When the robot parks, two spring-loaded tips in the dock press on two metal pads in its nose and charge the 25.6 V battery. Please design the pad; it's the same for plus and minus, so 400 a year.

Each pad stands on a plastic pedestal, in a pocket 30.8 × 8.6 and only 0.6 deep. The pads are 36 apart, one above the other, on centres. From the pad's seat, the panel's outer face is 17.5 further out, and the pad must stay at least 4 behind it so that nothing bridges the two. The dock's tips are 4 across and may land 10 mm to either side and 1 mm up or down.

An M4 screw comes from behind, through a ring terminal on a 4 mm² lead and a metal sleeve. It reaches 5.7 into the pad. The air is dusty and sometimes damp.

The pad is a plain brass block, 30 × 8 × 12. The length covers the dock's scatter: 10 to either side plus a 4 mm tip needs 24. The 8 mm height covers 1 mm up or down and leaves 28 mm of air to the other pad. Standing 12 above its seat, it ends 5.5 behind the panel's face.

Its rectangular foot fits the shallow pocket, which keeps it from turning while the single screw is tightened.

C360 brass conducts well and taps cleanly. The block is sawn from bar, drilled, tapped and tumbled, so it needs no tooling. Nickel plating, 8 µm thick, keeps the face from tarnishing in damp air.

The M4 thread is 7 deep for the screw's 5.7, so the screw clamps terminal and sleeve before it bottoms. The drill's point stops about 2 mm below the contact face, which stays whole.

The part in CadQuery (millimetres):

```python
"""Charging contact."""

import math
import cadquery as cq


def tan(a):
    return math.tan(math.radians(a))


CONTACT = (30, 8, 12)
CONTACT_THREAD = 7


def turned(points):
    """A solid of revolution about z from its half section."""
    return cq.Workplane("XZ").polyline(points).close().revolve(360, (0, 0), (0, 1))


PITCHES = {3: 0.5, 4: 0.7, 5: 0.8, 6: 1, 8: 1.25}


def tapped(size, depth):
    """A blind thread down from the origin, with the drill's run-out below it."""
    core, floor = (size - PITCHES[size]) / 2, depth + 3 * PITCHES[size]
    return turned([(0, 0), (size / 2, 0), (size / 2, -depth), (core, -depth), (core, -floor), (0, -floor - core * tan(31))])


contact = (
    cq.Workplane("XY")
    .box(*CONTACT, centered=(True, True, False))
    .cut(tapped(4, CONTACT_THREAD).rotate((0, 0, 0), (1, 0, 0), 180))
)

result = contact
```
